This is the removable air intake in the front wall of a wet bench's exhaust plenum. A sliding damper lies against its back and shuts it.

Datum: the opening's centreline and bottom edge. The opening is 788 x 247 mm with 12 mm corner radii, in a wall 10 mm thick; the grille sits flush in it. Two tongues of the wall, 32 mm wide, hang into the opening at ±185 mm, from the top down to 167 mm. M5 threads behind take the screws at ±382 mm, 33 and 213 mm up.

The damper slides 20 mm to the right to shut; its openings will have the width and pitch of yours, but reach only from 45 to 204 mm up. It has notches for the tongues, 36 mm wide and central on them when it is open. It is 680 mm wide and, when open, central on the opening. Its M10 clamp stud passes through the grille 217 mm up, travelling from 0 to +20 mm. The damper's guide rail will be welded to the back, between 4 and 20.5 mm up; keep that band solid.

Free area: at least 0.03 m². Dilute chemical vapour; wiped weekly. Rail and wall are polypropylene. 20 a year.

The guide rail is to be welded on, so the grille is polypropylene as well, routed from 10 mm sheet to sit flush with the wall.

The damper's 20 mm stroke sets the slots. At 15 mm wide they are covered with 5 mm to spare, and the 41.5 mm pitch leaves 6.5 mm on the other side. Two slots have less. The damper's notch stops 1 mm short of the one just right of the right-hand tongue. The leftmost one is not quite shut: it reaches out to −322 mm, the shut damper only to −320 mm, so a strip 2 mm wide stays open. The damper and its guide rail must be made 7 mm longer at the left, which covers this slot with 5 mm to spare too. Thirteen slots 181 mm long give 13 × 2,667 mm² = 0.035 m². The damper's openings are only 159 mm long, so with it open 13 × 2,337 mm² = 0.0304 m² is left, just over the 0.03 m² needed. They stand in groups of three, seven and three, so the notches for the wall's tongues fall between groups.

The outline, 784 x 243 mm, leaves a 2 mm gap all round, notches included, so the grille lifts out for wiping, damper and all, while the damper is open; when shut, it catches behind the tongues. Four 5.5 mm holes take the screws.

A 10.5 mm wide slot lets the clamp stud travel its 20 mm. The air slots start 23 mm above the opening's edge, just clear of the guide rail.

CAD program (build123d, mm):

```python
"""Grille.

Heights in the constants are over the floor; the opening's bottom edge lies at 1103.
The solid's origin is the middle of its back, 123.5 above that edge; y points up and z to the front.
"""

from build123d import *

WALL = 10  # polypropylene sheet
CORNER = 4  # inside corner that the router leaves
SHELF_Z = 1375
GAP = 2  # round doors and loose panels
GRILLE = (-392, 392, 1105, 1348)
GRILLE_R, GRILLE_SCREW_X, GRILLE_SCREW_Z = 10, 382, (1136, 1316)
GUSSET_X = 185
NOTCH_W, NOTCH_Z = 36, 1268
SLOT_W, SLOT_Z, SLOT_PITCH, SLOT_GROUP_X = 15, (1126, 1307), 41.5, 273
SLOT_X = [k * SLOT_PITCH for k in range(-3, 4)] + [s * SLOT_GROUP_X + k * SLOT_PITCH for s in (-1, 1) for k in (-1, 0, 1)]
KNOB_Z = 1320
KNOB_STUD = (10, 40)
DAMPER_TRAVEL = 20
CLEAR = {3: 3.4, 4: 4.5, 5: 5.5, 6: 6.6, 8: 9, 10: 11}  # clearance holes
CUT = Mode.SUBTRACT


def middle(span):
    return (span[0] + span[1]) / 2, (span[2] + span[3]) / 2


def extent(span):
    return span[1] - span[0], span[3] - span[2]


def grown(span, by):
    return span[0] - by, span[1] + by, span[2] - by, span[3] + by


def own(span, z=0):
    """The sketch plane on which a panel, drawn in the cabinet's coordinates, lies about its own middle."""
    u, v = middle(span)
    return Plane(origin=(-u, -v, z))


def area(span, radius=0, mode=Mode.ADD):
    with Locations(middle(span)):
        if radius:
            RectangleRounded(*extent(span), radius, mode=mode)
        else:
            Rectangle(*extent(span), mode=mode)


def holes(places, d):
    with Locations(*places):
        Circle(d / 2, mode=CUT)


GRILLE_SCREWS = [(s * GRILLE_SCREW_X, z) for s in (-1, 1) for z in GRILLE_SCREW_Z]


def grille_outline(play):
    with BuildSketch() as outline:
        area(grown(GRILLE, play), GRILLE_R + play)
        for x in (-GUSSET_X, GUSSET_X):
            area(grown((x - NOTCH_W / 2, x + NOTCH_W / 2, NOTCH_Z, SHELF_Z), -play), CORNER + GAP - play, CUT)
        fillet([v for v in outline.vertices().group_by(Axis.Y)[-1] if abs(v.X) < GUSSET_X + NOTCH_W], CORNER + play)
    return outline.sketch


def exhaust_slots(z0, z1):
    with Locations(*[(x, (z0 + z1) / 2) for x in SLOT_X]):
        SlotOverall(z1 - z0, SLOT_W, rotation=90, mode=CUT)


with BuildPart() as grille:
    with BuildSketch(own(GRILLE)):
        add(grille_outline(0))
        exhaust_slots(*SLOT_Z)
        with Locations((DAMPER_TRAVEL / 2, KNOB_Z)):
            SlotCenterToCenter(DAMPER_TRAVEL, KNOB_STUD[0] + 0.5, mode=CUT)
        holes(GRILLE_SCREWS, CLEAR[5])
    extrude(amount=WALL)

result = grille.part
```
